In a robot's wrist the motor sits too far from its reducer for two gears to meet. Please bridge the gap with a third.

The reducer's wheel has 73 teeth and the motor's pinion 43, module 2, 20°, unshifted. Their axes are 312 mm apart; your axle stands on the line between them, 171 mm from the wheel.

Heights from the axle's boss: wheel teeth 10 to 26 mm, pinion teeth 8 to 28 mm, ball bearing 25 x 52 x 15 mm from 12 to 27 mm, cover roof at 41 mm. The reducer's own gears turn beneath, up to 8.7 mm, and reach 76.5 mm from the wheel's axis. The axle's collar under the bearing is 31 mm across.

Each mesh passes up to 530 N, in both directions, at up to 1,500 rpm in oil. The reducer behind divides any play by 101. We can't grind tooth flanks. 1,000 a year.

The count follows from the gap: 312 - 73 - 43 = 196 mm of pitch diameter, or 98 teeth of module 2. The teeth are 18 mm wide, from 9 to 27 mm, so they overlap the wheel by 1 mm on each side and take up small errors in height. Downward there is no room for them: the idler's rim passes only 0.3 mm over the reducer's own gears. The circlip has 0.15 mm of play in its groove, and a single ball bearing lets the gear rock by up to 10 minutes, or 0.29 mm at the rim. Together that is 0.44 mm, so as drawn the idler can touch them. Its lower face must be turned back by 1 mm outside a diameter of 180 mm. The teeth then run from 10 to 27 mm, which still covers the wheel's, and the gap is 1.3 mm.

Bearing and circlip need more depth than the teeth give. A hub, 72 mm across, adds 7 mm on the open side and ends at 34 mm, under the roof. The bearing rests on a shoulder with a 46 mm hole, which clears the collar, and a DIN 472 circlip holds it from the other side.

Load reverses on every tooth, so the gear is 16MnCr5, turned, hobbed and case-hardened. Only the bearing's bore is ground. The flanks stay as hardened, with the teeth cut 0.12 mm thin so that runout can't jam them; behind a ratio of 101 that play doesn't matter.

The model, in CadQuery:

```python
"""Idler gear. z = 0 is its lower face, 9 mm above the axle's boss; z runs toward the cover."""

import math
import cadquery as cq


def polar(radius, angle):
    return radius * math.cos(math.radians(angle)), radius * math.sin(math.radians(angle))


SNUG = 0.01
IDLER_BEARING = (25, 52, 15)
module, count, start, end = 2, 98, 0, 18
shift, thinned = 0, 0.12  # thinned: this gear's share of the backlash

seat = (IDLER_BEARING[1] - SNUG) / 2
outside = [(99, 0), (100, 1), (100, 17), (99, 18), (36, 18), (36, 24), (35, 25)]
inside = [(23.5, 0), (23, 0.5), (23, 2.5), (23.5, 3), (seat, 3), (seat, 24.5), (seat + 0.5, 25)]
blank = (
    cq.Workplane("XZ")
    .polyline(outside + inside[::-1])
    .close()
    .revolve(360, (0, 0), (0, 1))
    .cut(cq.Workplane("XY", origin=(0, 0, 18)).circle(55 / 2).extrude(2.15))  # DIN 472 groove
)

m, n, angle = module, count, math.radians(20)
base, root, tip = m * n / 2 * math.cos(angle), m * (n / 2 - 1.25 + shift), m * (n / 2 + 1.05 + shift)
thick = (m * (math.pi / 2 + 2 * shift * math.tan(angle)) - thinned) / (m * n) + math.tan(angle) - angle
flank = [
    (r, math.degrees(thick - math.tan(math.acos(base / r)) + math.acos(base / r)))
    for r in [root + share * (tip - root) for share in (0, 0.45, 1)]
]

gaps = cq.Workplane("XY", origin=(0, 0, start)).circle(tip + m / 2)
for k in range(n):
    rise, fall = [[polar(r, 360 * k / n + s * a) for r, a in flank] for s in (-1, 1)]
    gaps = gaps.lineTo(*rise[0]) if k else gaps.moveTo(*rise[0])
    gaps = gaps.threePointArc(rise[1], rise[2]).lineTo(*fall[2]).threePointArc(fall[1], fall[0])
gaps = gaps.close().extrude(end - start, combine=False)

result = blank.cut(gaps)
```
